A steering motor on a patrol robot drives a 51-tooth gear of module 1.25 through this pinion, at 3:1 and 42.5 mm between axes. Take the motor's mounting face as datum, with the shaft pointing down. The shaft is 10 mm across and 29 mm long, with a 3 × 3 × 14 mm key centred 20 mm down. The gear's teeth lie from 17 to 29 mm down. A 5 mm housing lid lies against the face, and the axle beam is 32 mm down. The pinion is on the shaft before the motor goes in, so it has to pass the lid's 25 mm bore. The gearhead gives 5 N m, and 9.8 at its limit, in both directions and in grease. Annual need: 200, four to a robot.

The ratio asks for 17 teeth, about the fewest that a 20° hob cuts without noticeable undercut. The tip diameter is 23.75 mm and passes the 25 mm bore with 0.6 mm all round.

At 9.8 N m the teeth carry 9.8 / 0.0106 = 922 N. Bending is about 205 MPa, but contact stress reaches about 1,000, so it is 42CrMo4, hobbed and induction hardened, with the bore ground last. The face is 14 mm, 1 mm past the gear's at each end, so small errors in height don't shorten the contact.

The keyway lies under a tooth, where the rim is thickest. Above the teeth, a hub 17 mm across and 8 long carries an M3 set screw, a quarter turn from the key, which keeps the pinion from creeping down the shaft. The hub is smaller than the 18.1 mm root circle, so the hob runs out over it freely.

CAD program (CadQuery, mm):

```python
"""Pinion. z runs up the shaft, and the motor's mounting face lies at z = 47."""

import math
import cadquery as cq

LEAD = 0.5  # lead-in on bores, spigots and shaft ends
KEY_3 = (3, 1.4)  # DIN 6885 A: width, and depth in hub
MODULE = 1.25
PINION_TEETH = 17
BACKLASH = 0.08
PINION_Z = (17, 31)
PINION_HUB = (17, 39)
PINION_SET_Z = 35
MOTOR_SHAFT_D = 10
PINION_OUTSIDE_R = MODULE * (PINION_TEETH + 2) / 2
PINION_OUTSIDE = [
    (PINION_OUTSIDE_R - LEAD, PINION_Z[0]),
    (PINION_OUTSIDE_R, PINION_Z[0] + LEAD),
    (PINION_OUTSIDE_R, PINION_Z[1] - LEAD),
    (PINION_OUTSIDE_R - LEAD, PINION_Z[1]),
    (PINION_HUB[0] / 2, PINION_Z[1]),
    (PINION_HUB[0] / 2, PINION_HUB[1] - LEAD),
    (PINION_HUB[0] / 2 - LEAD, PINION_HUB[1]),
]
PINION_INSIDE = [
    (MOTOR_SHAFT_D / 2, PINION_Z[0]),
    (MOTOR_SHAFT_D / 2, PINION_HUB[1] - LEAD),
    (MOTOR_SHAFT_D / 2 + LEAD, PINION_HUB[1]),
]


def tooth_gaps(teeth, z, height):
    """The gaps of a 20 degree involute gear that has a tooth on +x."""
    pitch_r = MODULE * teeth / 2
    base_r, root_r, out_r = pitch_r * math.cos(math.radians(20)), pitch_r - 1.25 * MODULE, pitch_r + 1.2 * MODULE
    involute = lambda r: math.tan(math.acos(base_r / r)) - math.acos(base_r / r)
    half_gap = lambda r: (math.pi * MODULE / 2 + BACKLASH) / (2 * pitch_r) - involute(pitch_r) + involute(max(r, base_r))
    start = max(root_r, base_r)
    radii = [start + (out_r - start) * (k / 5) ** 1.5 for k in range(6)]
    flank = [(r * math.cos(half_gap(r)), r * math.sin(half_gap(r))) for r in radii]
    root = (root_r * math.cos(half_gap(root_r)), root_r * math.sin(half_gap(root_r)))
    outline = cq.Workplane("XY", origin=(0, 0, z)).moveTo(root[0], 0).lineTo(*root)
    if root_r < base_r:
        outline = outline.lineTo(*flank[0])
    gap = (
        outline.spline(flank[1:], includeCurrent=True)
        .lineTo(flank[-1][0], 0)
        .close()
        .extrude(height)
        .mirror("XZ", union=True)
        .val()
    )
    return cq.Workplane("XY").polarArray(0, 180 / teeth, 360, teeth).eachpoint(lambda loc: gap.moved(loc))


key_way = cq.Workplane("XY", origin=(0, 0, PINION_Z[0])).box(
    MOTOR_SHAFT_D / 2 + KEY_3[1], KEY_3[0], PINION_HUB[1] - PINION_Z[0], centered=(False, True, False)
)
set_screw_hole = cq.Workplane("XZ", origin=(0, PINION_HUB[0] / 2, PINION_SET_Z)).circle(3 / 2).extrude(4)

result = (
    cq.Workplane("XZ")
    .polyline(PINION_OUTSIDE + PINION_INSIDE[::-1])
    .close()
    .revolve(360, (0, 0, 0), (0, 1, 0))
    .cut(tooth_gaps(PINION_TEETH, PINION_Z[0], PINION_Z[1] - PINION_Z[0]))
    .cut(key_way)
    .cut(set_screw_hole)
)
```
